- Carries the elbow and forearm-roll drives of a small robot arm; 1,500 a year; oil drips on it.
- Datum: elbow axis at mid-width. x runs to the upper arm, y back, z up.
- Elbow drive: face x = 38, flange 114 x 16, bore 85, eight M5 on 101, 4 mm dowel at y = -50.5; reaches x = -66; peak 143 N m.
- Roll drive: face y = -55, axis z = 75, bore 60, six M4 on 81, dowel at x = -40.5; reaches y = 54; 34 N m.
- Upper arm: hub radius 52 from x = 56, flat face x = 82.
- Arm's stop block: 20 wide, x 69.5 to 89.5, radius 46 to 71, 75° forward of up. Travel -205° to 70°, then two pads 11 x 16 x 20 meet it.
- Hose mast: 10 mm, 20 deep, upright at (-26, -22, 129).
- M4 clips: (-52, 27, 41), (-3.4, 74, 47.9), (-76.5, -26.9, -36.4). Earth: (-48, 81, 62).
- Access covers: x = -78, y = 120.

Two drives at right angles, with cables between them, need a hollow body whose room is wider than its mouths. That calls for a sand core, and A356 keeps the moving mass low. The mould parts on the middle plane, with 1.2° draft both ways.

Walls are 6 mm, and 5 mm where the arm's stop block passes. Round the drives' seats they thicken to 17 and 15 mm, so that the blind M5 and M4 threads end inside the metal. Both motors are reached through the open side at x = -78 and the open back at y = 120.

The box is 68 mm in half-width, 14 mm clear of the arm's face. On that side only the stop dog goes further, to x = 80. The dog is an arc of 78 mm outer radius, hollowed to 59 so that it clears the drive's flange, of 57 mm radius, and the arm's 52 mm hub. Its two ends carry the pads and are placed to meet the block about a degree past each limit. Bores, faces and threads are milled after casting.

Left as cast, this side would give the arm's stop block too little room near the 70° limit. The block's end at x = 69.5 would pass 1.5 mm from the box's side and 0.3 mm from the blend round the drive's recess, which is cast up to x = 69.2, and a sand casting can stray by a millimetre or more. The pads, 11 mm wide from the dog's x = 80, reach in to x = 69 and would foul the blend by 0.2 mm. So this side is milled to x = 67, wherever the block passes and on under both pads, right up to the dog's ends. That leaves 2.5 mm beside the block and 2 mm beside the pads. The cut runs out to 77 mm from the elbow axis, as the block's corners reach 71.7 mm and the pads' 76.2 mm; the wall there keeps 5 mm.

CAD program (CadQuery, mm):

```python
"""Elbow housing."""

import math
import cadquery as cq

ELBOW_OFFSET = 75
LIMITS = {"J3": (-205, 70)}
DRAFT = 1.2
SLOPE = math.tan(math.radians(DRAFT))
LEAD_IN = 0.5
PLAY = 0.04  # on the diameter of the drives' dowel holes
PITCH = {3: 0.5, 4: 0.7, 5: 0.8}
DOWEL, DOWEL_LONG, CASE_DOWEL_IN = 4, 12, 5
RIM = 11  # width of a gasket face
SPOT_FACE = 1.5
ZERO_MARK, ZERO_MARK_DEEP = 2.5, 1.5  # a pair of marks across each joint lines up at its zero

# One size of joint drive: diameter of its rigid ring; diameter and thickness of the case's flange;
# the case's screws, and whether they lie in counterbores
S25 = dict(ring=85, flange=(114, 16), case_bolts=dict(thread=5, circle=101, count=8, long=20), sunk=True)
S17 = dict(ring=60, flange=(90, 8), case_bolts=dict(thread=4, circle=81, count=6, long=16), sunk=False)
OVERTRAVEL = 1
STOP_ANGLE = 75
STOP_BLOCK = (37, 20, 25)
ELBOW_R, ELBOW_END, J3_FACE, J4_FACE, ELBOW_HALF, ELBOW_BACK, ELBOW_WALL, ELBOW_EDGE = 60, -78, 38, -55, 68, 120, 6, 24
ELBOW_FRONT, ELBOW_TOP, ELBOW_BACK_TOP, ELBOW_BACK_LOW, NOSE_R, ELBOW_SCOOP, J3_RING, J4_RING = -50, 131, 118, 22, 52, 59, 17, 15
J3_DOG_END, J3_DOG_R, STOP_PAD, STOP_PAD_R = 80, 78, (11, 16, 20), 62
STOP_WAY_X, STOP_WAY_R = 67, 77  # the side is milled to this x, out to this radius, for the arm's stop block and the pads
ELBOW_RELIEF = ELBOW_SCOOP + 2.5
MAST_AT = (-26, -22)
MAST_FOOT = 129
MAST_D = 10
MAST_IN = 20
CLIP_WALL = 1
CLIP_REACH = 7
LUG_THICK = 0.8
EARTH_SCREW = 8
ELBOW_RUN, ELBOW_TURN, J4_LOOP_Y = (36, 25), (-28, 36), 80  # y and z beside the J3 motor; x and z, and y, behind the J4 motor
ELBOW_CLIP = -52
ARM_CLIP = 16
SMALL_CLIP = 10
J3_CLIP = 7
J3_CLIP_AT = (22, -26, 3)
J3_CLIP_TURN = -65
EARTH_BOSS = 10
EARTH_SPOT = 11
ELBOW_EARTH_AT = (-48, 81, 62)


def ring_of(circle, count):
    """Points spaced evenly on a circle; the first lies half a step from x."""
    return [polar(circle / 2, (180 + 360 * k) / count) for k in range(count)]


def polar(radius, angle):
    return radius * math.cos(math.radians(angle)), radius * math.sin(math.radians(angle))


def corners(x0, x1, y0, y1, r):
    """The corner circles of a rounded rectangle."""
    return (x1 - r, y0 + r, r), (x1 - r, y1 - r, r), (x0 + r, y1 - r, r), (x0 + r, y0 + r, r)


def shrunk(circles, by):
    return tuple((x, y, r - by) for x, y, r in circles)


def crowned(half, low, high, r, crown=100):
    """A rounded rectangle whose top and bottom fall away from the middle by the draft."""
    fall = (half - r) * SLOPE
    a, b, c, d = corners(-half, half, low + fall, high - fall, r)
    return a, b, (0, high - crown, crown), c, d, (0, low + crown, crown)


ELBOW_SECTION = crowned(ELBOW_HALF, ELBOW_BACK_LOW, ELBOW_BACK_TOP, ELBOW_EDGE)
ELBOW_CAP_ANGLES = 10, 100, 190, 280
ELBOW_MOUTH = tuple(c for a in ELBOW_CAP_ANGLES for c in ((*polar(44, a - 20), 8), (*polar(53, a), -6), (*polar(44, a + 20), 8), (*polar(14, a + 45), 39.5)))
ELBOW_CAP = dict(window=ELBOW_MOUTH, screw=3, spots=[polar(52.5, a) for a in ELBOW_CAP_ANGLES])
REAR_COVER = dict(window=shrunk(ELBOW_SECTION, RIM), screw=3, spots=[(62, 48), (62, 92), (-62, 48), (-62, 92)])
COVER_SEAT = 4
COVER_SCREW = 10


def facing(way, x=0, y=0, z=0):
    """A plane through a point that looks along an axis; on upright planes, the plane's y is up."""
    normal, across = {"+x": ((1, 0, 0), (0, 1, 0)), "-x": ((-1, 0, 0), (0, -1, 0)), "+y": ((0, 1, 0), (-1, 0, 0)),
                      "-y": ((0, -1, 0), (1, 0, 0)), "+z": ((0, 0, 1), (1, 0, 0))}[way]
    return cq.Plane((x, y, z), xDir=across, normal=normal)


def within(plane, at, turn=0):
    """A plane placed in another plane's frame, and turned about its normal."""
    return cq.Plane(cq.Location(plane) * cq.Location(at, (0, 0, 1), turn))


def raised(plane, by):
    return within(plane, (0, 0, by))


def band(plane, circles, inset=0):
    """The outline of a band drawn taut round circles."""
    circles = [(cq.Vector(x, y, 0), r - inset) for x, y, r in circles]
    pairs = list(zip(circles, circles[1:] + circles[:1]))
    normals = [math.degrees(math.atan2((b - a).y, (b - a).x) - math.acos((ra - rb) / (b - a).Length)) for (a, ra), (b, rb) in pairs]
    outline = cq.Workplane(plane)
    for k, (a, ra) in enumerate(circles):
        sweep_angle = (normals[k] - normals[k - 1]) % 360 - (360 if ra < 0 else 0)
        start, middle, end = (a + cq.Vector(*polar(ra, normals[k - 1] + f * sweep_angle), 0) for f in (0, 0.5, 1))
        outline = outline.lineTo(start.x, start.y) if k else outline.moveTo(start.x, start.y)
        outline = outline.threePointArc((middle.x, middle.y), (end.x, end.y))
    return outline.close()


def pad(plane, circles, high):
    """Extrudes an outline from a plane."""
    return band(plane, circles).extrude(high)


def drafted_pad(plane, circles, high, inset=0):
    """A pad that narrows by the draft."""
    foot = band(plane, circles, inset).val()
    tip = band(raised(plane, high), circles, inset + high * SLOPE).val()
    return cq.Workplane(obj=cq.Solid.makeLoft([foot, tip], True))


def turned(profile, plane, spots=((0, 0),)):
    """Revolves a profile of (diameter, z) about the plane's normal, at each spot."""
    body = cq.Workplane("XZ").polyline([(d / 2, z) for d, z in profile]).close().revolve(360, (0, 0, 0), (0, 1, 0)).val()
    return cq.Workplane(plane).pushPoints(list(spots)).eachpoint(lambda at: body.moved(at), True)


def boss(plane, radius, high, taper=0):
    """A round boss, or the tool for a round pocket, from a plane."""
    tip = radius - abs(high) * math.tan(math.radians(taper))
    return turned([(0, 0), (2 * radius, 0), (2 * tip, high), (0, high)], plane)


def bored(plane, d, deep):
    """A seat with its lead-in."""
    return turned([(0, 0), (d + 2 * LEAD_IN, 0), (d, -LEAD_IN), (d, -deep), (0, -deep)], plane)


def tapped(plane, thread, engaged, spots=((0, 0),)):
    """Blind threads for screws that go in so far; the drill goes three pitches further."""
    pitch = PITCH[thread]
    core, deep = thread - pitch, math.ceil(engaged + 1.5 * pitch)
    end = deep + 3 * pitch
    return turned([(0, 0), (thread, 0), (thread, -deep), (core, -deep), (core, -end), (0, -end - 0.18 * core)], plane, spots)


def dowel_hole(plane, d, deep, spots=((0, 0),)):
    """Blind reamed holes, with the drill's run-out under them."""
    pilot = round(d - 0.2, 1)
    return turned([(0, 0), (d, 0), (d, -deep - 0.5), (pilot, -deep - 0.5), (pilot, -deep - 1.5), (0, -deep - 1.5 - 0.18 * pilot)], plane, spots)


def zero_mark(plane):
    return boss(raised(plane, 1), ZERO_MARK / 2, -ZERO_MARK_DEEP - 1)


def radial(plane, radius, angle, z):
    """A plane that looks outward from a cylinder about another plane's normal."""
    return cq.Plane(cq.Location(within(plane, (0, 0, 0), angle)) * cq.Location(facing("+x", radius, z=z)))


def sink_for(bolts):
    return bolts["thread"] + 0.5


def cartridge_seat(body, plane, s, wall):
    """Pilot bore, dowel hole and threads for a cartridge."""
    bolts = s["case_bolts"]
    engaged = bolts["long"] - s["flange"][1] + s["sunk"] * sink_for(bolts)
    return (
        body.cut(bored(plane, s["ring"], wall + 1))
        .cut(dowel_hole(plane, DOWEL + PLAY, DOWEL_LONG - CASE_DOWEL_IN, [(-bolts["circle"] / 2, 0)]))
        .cut(tapped(plane, bolts["thread"], engaged, ring_of(bolts["circle"], bolts["count"])))
    )


def cover_threads(plane, cover):
    return tapped(plane, cover["screw"], COVER_SCREW - COVER_SEAT, cover["spots"])


def clip_foot(bore):
    """From the middle of a clip's loop: how far aside its screw stands, and how far below its tab lies."""
    return bore / 2 + CLIP_WALL + CLIP_REACH, bore / 2 + CLIP_WALL


J3_MOUNT, J4_MOUNT = facing("+x", J3_FACE), facing("-y", 0, J4_FACE, ELBOW_OFFSET)
ELBOW_CAP_FACE, REAR_FACE, MAST_FACE = facing("-x", ELBOW_END), facing("+y", y=ELBOW_BACK), facing("+z", *MAST_AT, MAST_FOOT)
ELBOW_MARKS = radial(J3_MOUNT, ELBOW_R - (J3_FACE - 5) * SLOPE, 270, -5), radial(J4_MOUNT, NOSE_R, 90, -4)
J4_RISE = cq.Vector(-ELBOW_TURN[0], 0, ELBOW_OFFSET - ELBOW_TURN[1])  # of the harness, up to the axis behind the J4 motor
J4_CLIP_LOOP = cq.Plane(cq.Vector(0, J4_LOOP_Y, ELBOW_OFFSET) - J4_RISE * 0.5, xDir=cq.Vector(0, 1, 0).cross(J4_RISE), normal=cq.Vector(0, 1, 0))
J3_CLIP_LOOP = within(ELBOW_CAP_FACE, J3_CLIP_AT, J3_CLIP_TURN)
ELBOW_EARTH = facing("+y", *ELBOW_EARTH_AT)
ELBOW_CLIPS = [within(loop, (clip_foot(bore)[0], 0, -clip_foot(bore)[1]))
               for loop, bore in ((cq.Plane((ELBOW_CLIP, *ELBOW_RUN), xDir=(0, 0, 1), normal=(0, 1, 0)), ARM_CLIP),
                                  (J4_CLIP_LOOP, SMALL_CLIP), (J3_CLIP_LOOP, J3_CLIP))]
DOG_ENDS = [cq.Plane(cq.Location((0, 0, 0), (1, 0, 0), STOP_ANGLE - limit - side * OVERTRAVEL)
                     * cq.Location(cq.Plane((J3_DOG_END, side * (STOP_BLOCK[1] / 2 + STOP_PAD[2]), STOP_PAD_R), xDir=(1, 0, 0), normal=(0, -side, 0))))
            for limit, side in zip(LIMITS["J3"], (-1, 1))]


def elbow_box(wall, back):
    """The J4 housing: a pillow that tapers toward its back, drafted both ways from the middle plane."""
    nose_r = ELBOW_EDGE + 4
    y, run = ELBOW_FRONT + nose_r, ELBOW_BACK - ELBOW_FRONT - nose_r
    side = ((y, ELBOW_TOP - nose_r, nose_r), (y, nose_r, nose_r), (y + 1.5 * run, 1.5 * ELBOW_BACK_LOW + nose_r, nose_r),
            (y + 1.5 * run, 1.5 * ELBOW_BACK_TOP - 0.5 * ELBOW_TOP - nose_r, nose_r))
    half = drafted_pad(facing("+x"), side, ELBOW_HALF - wall, inset=wall).faces(">X").edges().fillet(ELBOW_EDGE - wall)
    beyond = cq.Workplane("XZ", origin=(0, back, 0)).rect(400, 400).extrude(-200)
    return half.union(half.mirror("YZ")).cut(beyond)


def at_barrel_root(edge):
    """Whether an edge lies where the J3 barrel runs into the J4 housing."""
    p = edge.positionAt(0.5)
    on_barrel = abs(math.hypot(p.y, p.z) - ELBOW_R + abs(p.x) * SLOPE) < 0.01
    return on_barrel and 0.1 < abs(p.x) < ELBOW_HALF + 2 and p.z > 1


# Outside of the casting
lean = 2 * SLOPE
back, front = ([(at.y, at.z, 2) for at in (end.toWorldCoords((0, side * out, -2)) for out in (-13, STOP_PAD[1] / 2))]
               for end, side in zip(DOG_ENDS, (-1, 1)))
dog, rise = (*back, (0, 0, J3_DOG_R), *front[::-1]), J3_DOG_END - J3_FACE
barrel = turned([(0, ELBOW_END), (2 * ELBOW_R + lean * ELBOW_END, ELBOW_END), (2 * ELBOW_R, 0),
                 (2 * ELBOW_R - lean * J3_DOG_END, J3_DOG_END), (0, J3_DOG_END)], facing("+x"))
skin = elbow_box(0, ELBOW_BACK).union(barrel)
skin = (
    skin.edges().filter(at_barrel_root).fillet(8)
    .union(boss(J4_MOUNT, NOSE_R, -40))
    .cut(boss(J3_MOUNT, ELBOW_RELIEF, 60, -DRAFT))
    .cut(boss(facing("+x", STOP_WAY_X), STOP_WAY_R, 5))  # milled after casting; drawn before the dog, which it leaves whole
    .union(drafted_pad(J3_MOUNT, dog, rise, inset=-rise * SLOPE))
    .cut(boss(J3_MOUNT, ELBOW_SCOOP, 60, -DRAFT))
)

# Room inside the casting
wrap = 2 * (ELBOW_RELIEF + ELBOW_WALL)
room = (
    elbow_box(ELBOW_WALL, ELBOW_BACK - RIM)
    .union(pad(raised(REAR_FACE, -RIM - 1), REAR_COVER["window"], RIM + 1))
    .union(boss(facing("+x", ELBOW_END + RIM), ELBOW_R - 6.5, J3_FACE - J3_RING - ELBOW_END - RIM))
    .union(pad(raised(ELBOW_CAP_FACE, -RIM), ELBOW_CAP["window"], RIM))
    .cut(turned([(0, -J3_RING), (2 * ELBOW_R - 4, -J3_RING), (wrap, -ELBOW_WALL), (wrap, 60), (0, 60)], J3_MOUNT))
    .cut(boss(J4_MOUNT, S17["flange"][0] / 2 + 2, -J4_RING))
    .union(boss(raised(J4_MOUNT, -J4_RING), S17["ring"] / 2 + 2, -100))
    .cut(boss(MAST_FACE, MAST_D, -MAST_IN - 6))
)
for seat, root in zip(ELBOW_CLIPS, ((16, -14), (19, 27), (10, 0))):
    room = room.cut(pad(seat, ((0, 0, 5), (*root, 6)), -13))
# the earth screw's boss stands on the wall
room = room.cut(pad(raised(ELBOW_EARTH, SPOT_FACE), ((0, 0, EARTH_BOSS / 2), (16, 0, EARTH_BOSS / 2)), -16))

elbow = skin.cut(room)
elbow = cartridge_seat(elbow, J3_MOUNT, S25, J3_RING)
elbow = elbow.cut(boss(J4_MOUNT, NOSE_R + 1, 10))
elbow = cartridge_seat(elbow, J4_MOUNT, S17, J4_RING)
elbow = (
    elbow.cut(cover_threads(ELBOW_CAP_FACE, ELBOW_CAP))
    .cut(cover_threads(REAR_FACE, REAR_COVER))
    .cut(boss(MAST_FACE, MAST_D / 2 + 2, 5))
    .cut(dowel_hole(MAST_FACE, MAST_D, MAST_IN))
)
for seat in ELBOW_CLIPS:
    elbow = elbow.cut(tapped(seat, 4, 6))
# Spot face and thread for an earth screw; both are masked from the paint
elbow = elbow.cut(boss(ELBOW_EARTH, EARTH_SPOT / 2, 3)).cut(tapped(ELBOW_EARTH, 4, EARTH_SCREW - 2 * LUG_THICK))
for mark in ELBOW_MARKS:
    elbow = elbow.cut(zero_mark(mark))

result = elbow
```
